Air inside an actuator pushes its shaft downwards, and a circlip above the housing holds it. This washer lies between the circlip and a plastic thrust disc.

- Shaft: 34.82 mm diameter.
- Thrust disc: acetal, 36 mm bore, 64 mm outside, 1.5 mm thick, lying on the housing.
- Circlip: 35 x 1.5 mm, underside 3.4 mm above the housing, about 44 mm across its lugs.
- Load: 1.2 kN downwards at 8 bar, while the shaft turns a quarter.
- In plain view outdoors, and hosed down.
- 800 a year.

The circlip is a narrow, open ring. Alone it would press on a thin band of the acetal and drag its ends over it, so the washer has to be stiff, flat and wider than the clip.

At 50 mm outside it reaches 3 mm beyond the clip's lugs and stays on the disc. It spreads 1.2 kN over about 946 mm², or 1.3 MPa. The 3.4 mm under the clip, less the disc, leaves 1.9 mm for its thickness. The 35.4 mm bore goes freely over the shaft.

It is laser cut from 304 sheet, which needs no tool, and tumbled to take the edges off before it meets the plastic.

The model, in OpenSCAD:

```openscad
// Pinion washer.

$fn = 96;

SHIM_BORE = 17.7;  // radius
SHIM_R = 25;
SHIM_T = 1.9;

eps = 0.01;

difference() {
    cylinder(r = SHIM_R, h = SHIM_T);
    translate([0, 0, -eps])
        cylinder(r = SHIM_BORE, h = SHIM_T + 2 * eps);
}
```
